A sweeper's litter bin lifts and then slides back on rollers. This is its left inner wall.

Datum: the bin's vertical axis, x forward, y left, z from the floor, mm.

- Inner face at y 219, clear of a runner ending at y 218.
- Two M5 roller studs at (−19, 150) and (−107, 222).
- Bin deck above, underside z 275.7, with 3.2 holes at (−76, 251) and (−166, 251).
- Pan rim below at z 84.
- The bin's rolled outer wall behind, inside radius 323.5 about the datum. The rear corners must stay within it.
- A foam seal presses on x −70 to −52, z 88 to 165.
- A motor lead, 6 thick, hangs at x −13, y 222, z 104.
- A fixed metal sensor faces (−55, 235). It must see metal while the bin rises 30, but none once the bin is 40 up and 10 to 66 back.
- Bin with litter: 113 N over both walls, centred near x −155.

The wall is aluminium, like its deck. Its 56 N hang behind both studs, so the rear one takes 56 × 136 / 88 = 87 N, which is easy for 2.28 mm sheet. It is laser cut, with one flange bent outward at the top. Two 3.2 mm holes in the flange meet those in the deck. The flange runs only 134 mm, along the rivets.

The lower edge is at z 86, 2 mm over the pan's rim, and the sheet covers the whole seal. The lower front corner is cut off at a slant, which leaves the motor lead about 12 mm. The rear edge is at x −234. With the outer face at y 221.3, its corners lie at radius √(234² + 221.3²) = 322.1, 1.4 mm inside the rolled wall.

Two 6.4 mm holes take self-clinching M5 nuts for the studs, since the sheet is too thin to tap.

A slot 24 mm high, open at the front, ends round at (−41, 191). With the bin 30 mm up, the sensor still faces solid sheet. Another 10 mm up and back, it looks into the slot and stays there along the level run.

The part in build123d (millimetres):

```python
"""Bin cheek left. The side of the litter room, with two track rollers; its lower front corner leaves room for the hub motor's lead.
While the bin stands on the level part of its tracks, the bin sensor looks through the notch and reports it as out"""

from build123d import *

STEEL_THIN = 1.21
STEEL_MID = 1.9
STEEL_THICK = 3.04
ALU_THICK = 2.28
BEND_R = {STEEL_THIN: 1.6, STEEL_MID: 2, ALU_THICK: 2.5, STEEL_THICK: 3.2}  # inside radius by thickness
CLINCH = {3: (4.2, 6.3, 1.5), 4: (5.4, 7.9, 2), 5: (6.4, 8.7, 2)}  # shank, body, height
SIDES = (1, -1)  # left, right
DECK_Z = 278
DECK_UNDER = DECK_Z - ALU_THICK
BIN_X = -15  # the bin's axis, measured from the drive axle, as are BIN_SENSOR and TRACK_ROLLERS; the part itself is drawn about the bin's axis
BIN_SENSOR = (-70, 235)
CHEEK_Y = 219
CHEEK_BACK = -234
CHEEK_Z = 86
RIVETS, RIVET_HOLE = [(x, s * 251) for s in SIDES for x in (-76, -166)], 3.2
TRACK_ROLLERS = [(-34, 150), (-122, 222)]
BIN_LIFT, BIN_SLANT = 30, 10  # the tracks run up, then up and back at 45 degrees, then level
SENSOR_NOTCH_W, SENSOR_NOTCH_OFF = 24, 4  # in the cheeks; its round end stands off forward and down, so that a lifted bin still covers the sensor


def shifted(centre, spots):
    return [tuple(Vector(centre) + Vector(p))[:2] for p in spots]


def strip(points, t):
    """Section of a bent strip, t thick on the left of the line through the points."""
    points = [Vector(p) for p in points]
    ways = [(b - a).normalized() for a, b in zip(points, points[1:])]
    lefts = [Vector(-w.Y, w.X) for w in ways]
    others = [p + (a + b) * (t / (1 + a.dot(b))) for p, a, b in zip(points, [lefts[0], *lefts], [*lefts, lefts[-1]])]
    with BuildSketch() as section:
        Polygon(*points, *reversed(others), align=None)
        for point, other, a, b in zip(points[1:], others[1:], ways, ways[1:]):
            inner, outer = (other, point) if a.cross(b).Z > 0 else (point, other)
            fillet(section.vertices().sort_by_distance(inner)[0], BEND_R[t])
            fillet(section.vertices().sort_by_distance(outer)[0], BEND_R[t] + t)
    return section.sketch


t, top = ALU_THICK, DECK_UNDER - ALU_THICK - BEND_R[ALU_THICK]
flange_front, flange_back = RIVETS[0][0] + 30, RIVETS[1][0] - 14
notch = Vector(BIN_SENSOR) + (BIN_SLANT + SENSOR_NOTCH_OFF - BIN_X, -BIN_LIFT - BIN_SLANT - SENSOR_NOTCH_OFF)
with BuildPart() as part:
    with BuildSketch(Plane.XZ.offset(-CHEEK_Y)):
        Polygon((0, top), (CHEEK_BACK, top), (CHEEK_BACK, CHEEK_Z), (-46, CHEEK_Z), (0, TRACK_ROLLERS[0][1] - 6), align=None)
        with Locations(*shifted((-BIN_X, 0), TRACK_ROLLERS)):
            Circle(CLINCH[5][0] / 2, mode=Mode.SUBTRACT)
        SlotCenterPoint((0, notch.Y), notch, SENSOR_NOTCH_W, mode=Mode.SUBTRACT)
    extrude(amount=-t)
    section = strip([(RIVETS[0][1] + 9, DECK_UNDER), (CHEEK_Y, DECK_UNDER), (CHEEK_Y, DECK_UNDER - 12)], t)
    extrude(Plane.YZ.offset(flange_front) * section, amount=flange_front - flange_back, dir=(-1, 0, 0))
    with Locations(*[(x, y, DECK_UNDER) for x, y in RIVETS[:2]]):
        Hole(RIVET_HOLE / 2, t)

result = part.part
```
